Each wheel disc of our tracked robot has an axle nut sunk in its outer face. Mud packed round that nut would find its way along the axle to the bearing, so the recess needs a cover that comes off with a hand tool.

The wheel disc is aluminium, 110 mm across. Measured from its outer face, the recess is 36 mm in diameter, and the axle's end stands 0.5 mm below the face. The nut is 21 mm over its corners. Four M5 threads, 11 mm deep, lie on a 54 mm circle. The cover turns with the wheel and carries no load except knocks from stones. Number needed: 1,440 a year.

With the axle's end only 0.5 mm below the face, the cover can't have a solid plug. I give it a ring-shaped pilot instead: 35.9 mm outside, 29.9 inside and 2 mm deep. It centres in the 36 mm recess and passes round the 21 mm nut, while the middle stays level with the disc's face.

The plate is 84 mm across and 4 mm thick, with a 2.5 mm bevel at its rim so that stones have no square edge to catch. Four 5.5 mm holes match the threads. An M5 × 12 screw then reaches 8 mm into the disc, short of the 11 mm available.

I turn it from a sawn disc of 6061-T6, the same metal as the wheel, and anodise it. A pressed cup would need a die, and this simple profile doesn't. The faces meet without a gasket, so it keeps out mud and splashes but is no pressure seal.

CAD program (CadQuery, mm):

```python
"""Wheel cap."""

import cadquery as cq

CLEAR = {3: 3.4, 4: 4.5, 5: 5.5, 6: 6.6, 8: 9, 10: 11, 12: 13, 16: 16.3}
CAP_D = 84
CAP_T = 4
CAP_PCD = 54


def turned(profile):
    """Revolves a half section, given as (diameter, z), about Z."""
    points = [(d / 2, z) for d, z in profile]
    return cq.Workplane("XZ").polyline(points).close().revolve(360, (0, 0, 0), (0, 1, 0))


d = CAP_D
pilot = 35.9
pcd = CAP_PCD

part = turned([(0, 0), (pilot - 6, 0), (pilot - 6, -2), (pilot - 1, -2), (pilot, -1.5), (pilot, 0), (d, 0), (d, 1.5), (d - 5, CAP_T), (0, CAP_T)])
bolt_circle = cq.Workplane("XY").polarArray(pcd / 2, 45, 360, 4).circle(CLEAR[5] / 2).extrude(CAP_T)

result = part.cut(bolt_circle)
```
